- Insulates the wires in one slot of a 400 V motor's stator from the iron.
- Slot, measured from the motor's axis along the slot's middle: floor at 21.2 mm, 7.8 mm wide there, corners R0.5; straight sides closing at 15° each to 4.2 mm wide at 14.4; then the tooth tips slope in to a 1.8 mm mouth at 13.9.
- Stack: 49 mm long. At least 3 mm of surface between wire and iron at both ends.
- Wire of 0.355 mm is laid through the mouth by a needle; a wedge then slides in under the tooth tips, inside the liner.
- Class F heat, 155 °C, then resin impregnation.
- 36,000 a year.

Every tenth of a millimetre here is taken from the copper, so the liner is a film: PPSU, 0.25 mm thick, which bears class F heat. It is cut flat on a steel-rule die and folded hot, since a cold fold would spring back.

It is 55 mm long and stands 3 mm out of the stack at each end. With the film's own edge, the way from wire to iron is 3.25 mm.

The section follows the slot with 0.02 mm of play, and the film's spring holds it against the walls. At the mouth, lips 1.65 mm long turn in under the tooth tips and stand about 0.35 mm past them, so that wire cannot scrape on the steel corners. They narrow the mouth to about 0.9 mm, but bend aside for the needle. Later they lie between wedge and iron.

The model, in FreeCAD:

```python
"""Slot liner. The film springs open in its slot. Its lips turn in under the tooth tips, stand out past them, and give way to the winding needle.
Origin: the motor's axis, at the liner's front end; the slot lies along x."""

import math
import FreeCAD as App
import Part
from FreeCAD import Vector

SHEET = 0.35
SHEETS = 140
STACK_LENGTH = SHEET * SHEETS  # stacked to this length within 0.2, varnish included: the count of sheets gives way
TEETH = 12
TOOTH_WIDTH = 3.4
TOOTH_ANGLE = 360 / TEETH
SLOT_OPENING, SLOT_NECK, SLOT_TOP, SLOT_FLOOR = 1.8, 13.9, 14.4, 21.2  # along the slot's middle
LINER_THICK, LINER_OVERHANG, LINER_LIP, LINER_FOLD_R, LINER_PLAY = 0.25, 3, 1.65, 0.25, 0.02
LINER_LENGTH, LINING = STACK_LENGTH + 2 * LINER_OVERHANG, LINER_PLAY + LINER_THICK


def tan(degrees):
    return math.tan(math.radians(degrees))


def polar(radius, degrees):
    return radius * math.cos(math.radians(degrees)), radius * math.sin(math.radians(degrees))


def outline(points):
    """A closed figure through (x, y) corners; a third number rounds that corner."""
    corners = [Vector(point[0], point[1], 0) for point in points]
    bends = []
    for i, point in enumerate(points):
        corner = corners[i]
        if len(point) == 2:
            bends.append([corner])
            continue
        radius = point[2]
        back = (corners[i - 1] - corner).normalize()
        ahead = (corners[(i + 1) % len(corners)] - corner).normalize()
        half = back.getAngle(ahead) / 2
        setback = radius / math.tan(half)
        middle = corner + (back + ahead).normalize() * (radius / math.sin(half) - radius)
        bends.append([corner + back * setback, middle, corner + ahead * setback])
    edges = []
    for i, bend in enumerate(bends):
        edges.append(Part.LineSegment(bends[i - 1][-1], bend[0]).toShape())
        if len(bend) == 3:
            edges.append(Part.Arc(*bend).toShape())
    return Part.Face(Part.Wire(edges))


def slot_half_width(along):
    """From the slot's middle to the tooth's flank."""
    return along * tan(TOOTH_ANGLE / 2) - TOOTH_WIDTH / 2 / math.cos(math.radians(TOOTH_ANGLE / 2))


FLANK_ANGLE = TOOTH_ANGLE / 2
SHOE_ANGLE = math.degrees(math.atan2(slot_half_width(SLOT_TOP) - SLOT_OPENING / 2, SLOT_TOP - SLOT_NECK))


def slot_knee(inset):
    """Where flank and shoe meet, that far inside the slot."""
    x, y = polar(inset / math.cos(math.radians((SHOE_ANGLE - FLANK_ANGLE) / 2)), (SHOE_ANGLE + FLANK_ANGLE) / 2 - 90)
    return SLOT_TOP + x, slot_half_width(SLOT_TOP) + y


def slot_heel(inset):
    """Where flank and floor meet, that far inside the slot."""
    return SLOT_FLOOR - inset, slot_half_width(SLOT_FLOOR) - inset / tan(45 - FLANK_ANGLE / 2)


knee, outer_r = Vector(*slot_knee(LINER_PLAY), 0), LINER_FOLD_R + LINER_THICK
lip = knee - Vector(*polar(LINER_LIP, SHOE_ANGLE), 0)
edge = lip + Vector(*polar(LINER_THICK, SHOE_ANGLE - 90), 0)
side = [(*slot_heel(LINER_PLAY), outer_r), (knee.x, knee.y, outer_r), (lip.x, lip.y), (edge.x, edge.y), (*slot_knee(LINING), LINER_FOLD_R), (*slot_heel(LINING), LINER_FOLD_R)]
liner = outline([*side, *((x, -y, *r) for x, y, *r in side[::-1])]).extrude(Vector(0, 0, LINER_LENGTH))

result = liner
Part.show(result)
```
